A drum lid hangs from two vertical M10 rods, and each rod needs a bracket on the lid's flat top, 4,000 a year in all. The rod stands 250 mm from the lid's centre, where the flat runs on to 276 mm, and it holds the bracket between two rubber bushes, each with a 17 mm neck 2.5 mm long; the necks meet 61 mm above the lid. Below them hangs an adjusting nut 30 mm long, which a spanner must reach. The worst pull is 280 N, and earth leads are screwed on with M5, 38.5 mm above the lid, on the two sides that face along the lid's rim.

The two necks together are 5 mm long, so the bracket is 5 mm thick where they meet, with a 17 mm hole. I bend a 30 × 5 mm flat bar of S235 into a bridge 76 mm wide and 63.5 mm high. It is open at front and back, so a spanner gets to the nut.

The weakest place is across the hole. Taken as a simple beam over the 66 mm between the legs, 280 × 66/4 = 4,620 N·mm on (30 - 17) × 5²/6 = 54 mm³ gives 85 MPa.

The bar's corners reach only 268 mm from the lid's centre, so both feet stand on the flat and can be welded there. Each leg is tapped M5, and 5 mm of thread is enough for a lug screw. With a hole in both legs, one bracket fits either side of the lid.

The part in FreeCAD (millimetres):

```python
"""Lid seat."""

import FreeCAD as App
import Part
from FreeCAD import Vector

SHEET = 1.5
DRUM_H = 806
DRUM_Z = 60
DRUM_TOP = DRUM_Z + DRUM_H
LID_Z = DRUM_TOP + 5
LID_TOP = LID_Z + SHEET
BOND_DOWN = 25
SEAT_W, SEAT_B, SEAT_T, SEAT_TOP = 76, 30, 5, 936
MOUNT_NECK = 17


def on_wall(r, turn, z):
    """A place on an upright cylinder: z outward, y up, x anticlockwise along the wall."""
    wall = App.Rotation(Vector(0, 1, 0), Vector(0, 0, 1), Vector(1, 0, 0), "ZXY")
    around = App.Placement(Vector(0, 0, 0), App.Rotation(Vector(0, 0, 1), turn))
    return around * App.Placement(Vector(r, 0, z), wall)


def rounded_block(w, b, bottom, top, r):
    """A block centred on the z axis, its two top edges along y rounded with the radius r."""
    block = Part.makeBox(w, b, top - bottom, Vector(-w / 2, -b / 2, bottom))
    edges = [
        e for e in block.Edges
        if abs(e.CenterOfMass.z - top) < 1e-6 and abs(e.CenterOfMass.y) < 1e-6
    ]
    return block.makeFillet(r, edges)


def channel(w, b, deep, t):
    """A U bent with an inside radius of t: the outside of its web lies on z = 0, its legs point down."""
    outside = rounded_block(w, b, -deep, 0, 2 * t)
    inside = rounded_block(w - 2 * t, b, -deep, -t, t)
    return outside.cut(inside)


def seat_bonds():
    """On the two legs of a lid seat, z outward."""
    return [on_wall(SEAT_W / 2, turn, -BOND_DOWN) for turn in (180, 0)]


seat = channel(SEAT_W, SEAT_B, SEAT_TOP - LID_TOP, SEAT_T)
seat = seat.cut(Part.makeCylinder(MOUNT_NECK / 2, SEAT_T, Vector(0, 0, -SEAT_T)))
for place in seat_bonds():
    hole = Part.makeCylinder(5 / 2, SEAT_T, Vector(0, 0, -SEAT_T))  # tapped M5
    seat = seat.cut(hole.transformed(place.toMatrix()))

result = seat.removeSplitter()
Part.show(result)
```
